Upper half of a flat, greased gear case that carries four brushes under water. Origin: middle of the joint face, z up.
- Spindle bearings 6001 (28 x 8) at x ±126 and ±378, z 10 to 18, within 0.11 of the dowels.
- Gears, 130 across, on the spindles and in the middle, up to z 8. Four 8 mm idler pins reach z 11 at (±220.8, 6.9) and (±283.3, -6.9); the lower half holds them. Idler gears, 68 across, run on them up to z 8, on 608 bearings that end at z 6; above these the gears' bore is 18. The cover keeps the gears from rising.
- Two 4 mm dowels stand 8 proud at (315, 73.8) and (-315, -73.8); their distance varies by 0.16.
- Lower half: seal cord 68.8 and 20 M4 screws 73.8 from the spindles' line, every 126 mm from the middle and at 0 and 45 degrees round the ends; outside 96.
- At z 21: motor (pilot 60 x 3, four M6 on 70, first at 45 degrees) inside a sealed can (six M4 on 98, first at 0, O-ring 114 x 2). A leak probe in the can also watches the gear room; the can's foot is open to 43 from the middle, and to 51.5 at +y.
- 10 m of sea water. Ten a year.

Ten a year doesn't pay for a casting, so I rout it from 6061-T6 plate. Bearing seats, pin holes and dowel places are cut in one set-up, since they must agree.

It is 21 mm high with rounded ends of 78 mm radius. The middle stays 9 mm thick for the motor and the can; the rest is hollowed to a 6 mm skin. The motor's and the can's screws are countersunk from inside, so none opens to the sea.

Two round dowel holes would bind on a 0.16 mm scatter. One is round and the other a slot that points at it, with 0.5 mm each way. The idler pins get 8.4 mm holes, so they don't place the cover either. The bearings slide into 28.05 mm seats with 0.2 mm behind them.

Under 0.1 MPa a 3 mm skin, taken as a clamped strip 133 mm wide, would see 0.1 x 133² / (2 x 3²) = 98 MPa. It could bend almost 0.5 mm, and the bearings' float is 0.2 mm, so the cover could press on the bearings at depth. The 6 mm skin, with its ceiling at z 15, sees 25 MPa and bends an eighth as much, 0.06 mm, for 0.7 kg more. The lower half has a 3 mm skin and bends toward the cover by almost 0.5 mm, which alone uses up the float. So I ask its designer for 6 mm too, inward, with a pocket 20 mm wide and 3 mm deep under the screw in the motor's shaft. Until it has that, the bearings can still be pressed at depth. Together the two 6 mm skins bend 0.12 mm, within the 0.2 mm, and still need a tank test.

The part in CadQuery (millimetres):

```python
"""Beam cover. Upper half of the gear case: it carries the spindles' upper bearings and, on its thick middle, the motor and the can."""

import cadquery as cq
from math import atan2, cos, degrees, radians, sin, sqrt

PITCH = {3: 0.5, 4: 0.7, 5: 0.8, 6: 1.0, 8: 1.25, 10: 1.5, 12: 1.75, 16: 1.5, 24: 1.5, 25: 1.5, 30: 1.5}  # ISO metric; from M16 the fine threads
CLEAR = {3: 3.4, 4: 4.5, 5: 5.5, 6: 6.6, 8: 9.0, 10: 11.0, 12: 13.0}  # ISO 273 medium, but fine for M12
SINK = 2.24  # ISO 10642 head, in diameters
B608 = (8, 22, 7)
B6001 = (12, 28, 8)
LEAD_IN, EDGE_BREAK = 0.5, 0.3  # chamfers at the mouths of bores; the smaller one for the motor's pilot and the dowels
END_FLOAT = 0.2  # behind one of two bearings, so that the stack never loads them
BRUSH_PITCH = 252
BRUSH_X = [k * BRUSH_PITCH / 2 for k in (-3, -1, 1, 3)]
BEAM_SPAN = 3 * BRUSH_PITCH
BASE_Z = 41
BASE_T = 19
COVER_Z, COVER_T, COVER_R, EDGE_R = BASE_Z + BASE_T, 21, 78, 3
CASE_R = 66.5
CASE_SKIN = 6  # at 10 m it bends 0.06; 3 would bend almost 0.5, past the bearings' float
CASE_SCREW_R = 73.8
CORD_D, CORD_GROOVE = 2, (2.7, 1.5)
CASE_SCREWS = [(k * BRUSH_PITCH / 2, s * CASE_SCREW_R) for k in range(-3, 4) for s in (1, -1)] + [
    (s * (BEAM_SPAN / 2 + CASE_SCREW_R * cos(radians(a))), CASE_SCREW_R * sin(radians(a))) for s in (1, -1) for a in (-45, 0, 45)]
CASE_DOWELS = [(s * 1.25 * BRUSH_PITCH, s * CASE_SCREW_R) for s in (1, -1)]
SPINDLE_BEARING_Z = (49, 70)
MODULE = 2
GEAR_TEETH = 63
IDLER_TEETH = 32
GEAR_Z = 58
GEAR_W = 10
IDLER_REACH, IDLER_GAP = MODULE * (GEAR_TEETH + IDLER_TEETH) / 2, MODULE * IDLER_TEETH
IDLER_DX = BRUSH_PITCH / 4 + (IDLER_REACH**2 - (IDLER_GAP / 2) ** 2) / BRUSH_PITCH
IDLER_DY = sqrt(IDLER_REACH**2 - IDLER_DX**2)
IDLERS = [(s * x, y) for s in (-1, 1) for x, y in ((BRUSH_PITCH / 2 + IDLER_DX, IDLER_DY), (BEAM_SPAN / 2 - IDLER_DX, -IDLER_DY))]
IDLER_BEARING_Z = 59
IDLER_POST_D = 12
PAD_T = 9
BRUSH_MOTOR_PCD = 70
BRUSH_MOTOR_PILOT = (60, 3)
CAN_PCD = 98
CAN_SEAL = 114


def circle_of(count, diameter, start=0):
    return [(diameter / 2 * cos(radians(start + 360 * k / count)), diameter / 2 * sin(radians(start + 360 * k / count))) for k in range(count)]


def stadium(span, radius, height):
    """Two half circles that lie span apart along X, and the lines between them."""
    return cq.Workplane("XY").slot2D(span + 2 * radius, 2 * radius).extrude(height)


def tap_drill(size):
    return round(size - PITCH[size] + 0.01, 1)


def drill_depth(size, depth):
    return round(depth + 1.6 * PITCH[size], 1)


def rods(points, z, diameter, height):
    """Cylinders that stand on height z."""
    return cq.Workplane("XY", origin=(0, 0, z)).pushPoints(points).circle(diameter / 2).extrude(height)


def seated(points, z, diameter, depth, lead=LEAD_IN):
    """Blind bores that go up from height z, with a chamfer at the mouth."""
    r = diameter / 2
    bore = (
        cq.Workplane("XZ")
        .polyline([(0, 0), (r + lead, 0), (r, lead), (r, depth), (0, depth)])
        .close()
        .revolve(360, (0, 0, 0), (0, 1, 0))
        .val()
    )
    return cq.Workplane("XY", origin=(0, 0, z)).pushPoints(points).eachpoint(lambda loc: bore.moved(loc))


SPINDLES = [(x, 0) for x in BRUSH_X]
CASE_DOWEL_D = 4
CASE_DOWEL_IN = 8
COVER_CEILING, COVER_BOSS, COVER_PEG = COVER_T - CASE_SKIN, SPINDLE_BEARING_Z[1] - COVER_Z, IDLER_BEARING_Z + B608[2] + 0.2 - COVER_Z
PAD_L, PAD_HOLE, COVER_BOSS_D, COVER_RELIEF, CASE_TAP, BREATHER_D, BREATHER_Y = 132, 40, 40, (20, 0.5), 8.2, 4, 47
BRUSH_MOTOR_SCREWS, CAN_SCREWS = circle_of(4, BRUSH_MOTOR_PCD, 45), circle_of(6, CAN_PCD)
PEG_HOLE, PEG_FOOT = (B608[0] + 0.4, 7), (26, GEAR_Z + GEAR_W + 0.5 - COVER_Z)  # ISO 273 fine: the idlers' pins stand in the base, and don't place the cover
UPPER_SEAT = B6001[1] + 0.05  # its play, 0.025 each way, takes up part of what the two halves differ by; the spindle tilts for the rest
DOWEL_SLOT = (1, CASE_DOWEL_IN + 1)  # the second dowel's travel in the cover, and the slot's depth
SLOT_ANGLE = degrees(atan2(CASE_DOWELS[0][1] - CASE_DOWELS[1][1], CASE_DOWELS[0][0] - CASE_DOWELS[1][0]))


def dowel_slot():
    """It points at the first dowel: that one places the cover, and the second only keeps it from turning."""
    return (
        cq.Workplane("XY", origin=(*CASE_DOWELS[1], 0))
        .slot2D(DOWEL_SLOT[0] + CASE_DOWEL_D, CASE_DOWEL_D, SLOT_ANGLE)
        .extrude(DOWEL_SLOT[1])
    )


def cover_rooms():
    return (
        stadium(BEAM_SPAN, CASE_R, COVER_CEILING)
        .cut(cq.Workplane("XY").box(PAD_L, 2 * COVER_R, COVER_CEILING, centered=(True, True, False)))
        .edges("|Z")
        .filter(lambda e: abs(e.Center().x) < PAD_L)
        .fillet(9)
    )


cover = stadium(BEAM_SPAN, COVER_R, COVER_T).faces(">Z").edges().fillet(EDGE_R)
cover = cover.cut(stadium(BEAM_SPAN, CASE_R, COVER_T - PAD_T)).cut(cover_rooms())

# bearing bosses
cover = (
    cover.union(rods(SPINDLES, COVER_BOSS, COVER_BOSS_D, COVER_T - COVER_BOSS))
    .cut(seated(SPINDLES, COVER_BOSS, UPPER_SEAT, B6001[2] + END_FLOAT))
    .cut(rods(SPINDLES, COVER_BOSS, COVER_RELIEF[0], B6001[2] + END_FLOAT + COVER_RELIEF[1]))
)

# pegs for the idlers' pins
cover = cover.union(rods(IDLERS, COVER_PEG, IDLER_POST_D, COVER_T - COVER_PEG))
# shoulders that keep the idler gears on their bearings
cover = cover.union(rods(IDLERS, PEG_FOOT[1], PEG_FOOT[0], COVER_T - PEG_FOOT[1]))
cover = cover.cut(seated(IDLERS, COVER_PEG, *PEG_HOLE))

# lets the probe in the can sense the gear room
cover = cover.cut(rods([(0, BREATHER_Y)], 0, BREATHER_D, COVER_T))

# motor's pilot and the can's O-ring groove
pilot = seated([(0, 0)], 0, BRUSH_MOTOR_PILOT[0], BRUSH_MOTOR_PILOT[1] + 0.5, EDGE_BREAK).mirror("XY").translate((0, 0, COVER_T))
groove = (
    cq.Workplane("XY", origin=(0, 0, COVER_T))
    .circle((CAN_SEAL + CORD_D + CORD_GROOVE[0]) / 2)
    .circle((CAN_SEAL + CORD_D - CORD_GROOVE[0]) / 2)
    .extrude(-CORD_GROOVE[1])
)
cover = cover.cut(rods([(0, 0)], 0, PAD_HOLE, COVER_T)).cut(pilot).cut(groove)

pad_underside = cq.Workplane(cq.Plane(origin=(0, 0, COVER_T - PAD_T), xDir=(1, 0, 0), normal=(0, 0, -1)))
for size, places in ((6, BRUSH_MOTOR_SCREWS), (4, CAN_SCREWS)):
    cover = cover.copyWorkplane(pad_underside).pushPoints(places).cskHole(CLEAR[size], SINK * size, 90, PAD_T)

# blind threads, with the tap drill's holes under them
cover = cover.cut(rods(CASE_SCREWS, 0, 4, CASE_TAP)).cut(rods(CASE_SCREWS, 0, tap_drill(4), drill_depth(4, CASE_TAP)))

cover = cover.cut(seated(CASE_DOWELS[:1], 0, CASE_DOWEL_D, CASE_DOWEL_IN + 2, EDGE_BREAK))
slot_x, slot_y = CASE_DOWELS[1]
cover = (
    cover.cut(dowel_slot())
    .edges(cq.selectors.BoxSelector((slot_x - 4, slot_y - 4, -1), (slot_x + 4, slot_y + 4, 1)))
    .chamfer(EDGE_BREAK)
)

result = cover
```
